Spring screws on two kinds of computer board must press a heat sink's column on the processor, and this part takes their pull to the column's foot. From the column's axis and the top of the processor lid, the screws stand at (±38.1, ±29.85) mm on one board and (±44.45, 0) on the other, have 3.5 mm shoulders, and pull with 350 N in all. The foot is 38 mm square with its bearing points at (±11, ±11) mm and 3.1 mm height, the 25 mm column rises from it with a weld seam round its root, and fins begin at 21.6 mm. The lid may be as small as 31 mm square; 50,000 sinks are built a year, one to each.

Two screws are the hard case: 175 N each, 33.5 mm outside the foot's bearing points, which lie over even the smallest lid.

One flat plate serves both boards with six legs, each 12 mm wide. The column passes through a 25.2 mm bore, so the plate is weakest beside it, where the 43 mm waist leaves 17.8 mm. At 4 mm thick that section has 46 mm³, and 175 x 33.5 / 46 = 127 MPa. Half-hard copper strip yields at 200 or more. A 3 mm plate would reach about 225 and could yield.

The flanks curve out from the waist into the legs, and 6 mm radii fill the notches between them, which widens each leg's root.

Underneath, the bore has a 0.8 mm chamfer that clears the weld seam. The screw holes are 4 mm, chamfered to 5. A single thickness lets a die pierce the bore and blank the outline; the holes are drilled afterwards.

The part in CadQuery (millimetres):

```python
"""Base. Its underside is at z = 0, which lies 3.1 mm above the processor lid."""

from math import atan2, degrees, hypot
import cadquery as cq

GAP = 0.1  # a side, for the column to slip through the bore
BASE_T = 4
HOLES_X, HOLES_Y = 76.2, 59.7  # socket 478
MIDDLE_HOLES = 88.9  # socket 754/939
HOLE_D, HOLE_SINK_D = 4, 5
LEG_W, LEG_R = 12, 2
OUTER_LEG_END, MIDDLE_LEG_END = 4.5, 6  # beyond the hole's centre
NOTCH_R = 6
WAIST, FLANK_R, FLANK_BLEND_R = 43, 70, 15
EDGE_R = 0.2
WELD_ROOM = 0.8  # chamfer under the bore, clear of the column's weld
COLUMN_D = 25
SEAT_D = COLUMN_D + 2 * GAP
HOLES = [(s * x / 2, s * y / 2) for s in (1, -1) for x, y in ((HOLES_X, -HOLES_Y), (MIDDLE_HOLES, 0), (HOLES_X, HOLES_Y))]


def leg_pair(length, angle=0):
    return (
        cq.Workplane("XY")
        .box(length, LEG_W, BASE_T, centered=(True, True, False))
        .edges("|Z")
        .fillet(LEG_R)
        .rotate((0, 0, 0), (0, 0, 1), angle)
    )


def base_plate():
    # Six legs round a waisted middle; the two rear legs mirror the front ones
    leg_angle = degrees(atan2(HOLES_Y, HOLES_X))
    web = (
        cq.Workplane("XY")
        .polyline([(0, 0), (HOLES_X / 2, HOLES_Y / 2), (-HOLES_X / 2, HOLES_Y / 2)])
        .close()
        .extrude(BASE_T)
        .cut(cq.Workplane("XY").center(0, WAIST / 2 + FLANK_R).circle(FLANK_R).extrude(BASE_T))
    )
    plate = leg_pair(MIDDLE_HOLES + 2 * MIDDLE_LEG_END)
    for angle in (leg_angle, -leg_angle):
        plate = plate.union(leg_pair(hypot(HOLES_X, HOLES_Y) + 2 * OUTER_LEG_END, angle))
    plate = plate.union(web).union(web.rotate((0, 0, 0), (0, 0, 1), 180))
    # Notches between the legs, then the ends of the flanks
    plate = plate.edges("|Z").filter(lambda e: hypot(e.Center().x, e.Center().y) < 20).fillet(NOTCH_R)
    return plate.edges("|Z").filter(lambda e: abs(e.Center().x) < 25).fillet(FLANK_BLEND_R)


base = base_plate().faces(">Z").edges().fillet(EDGE_R)
base = (
    base.faces(">Z")
    .workplane(origin=(0, 0, BASE_T))
    .pushPoints(HOLES)
    .cskHole(HOLE_D, HOLE_SINK_D, 90)
)
base = (
    base.faces("<Z")
    .workplane(origin=(0, 0, 0))
    .cskHole(SEAT_D, SEAT_D + 2 * WELD_ROOM, 90)  # the column passes through
)

result = base
```
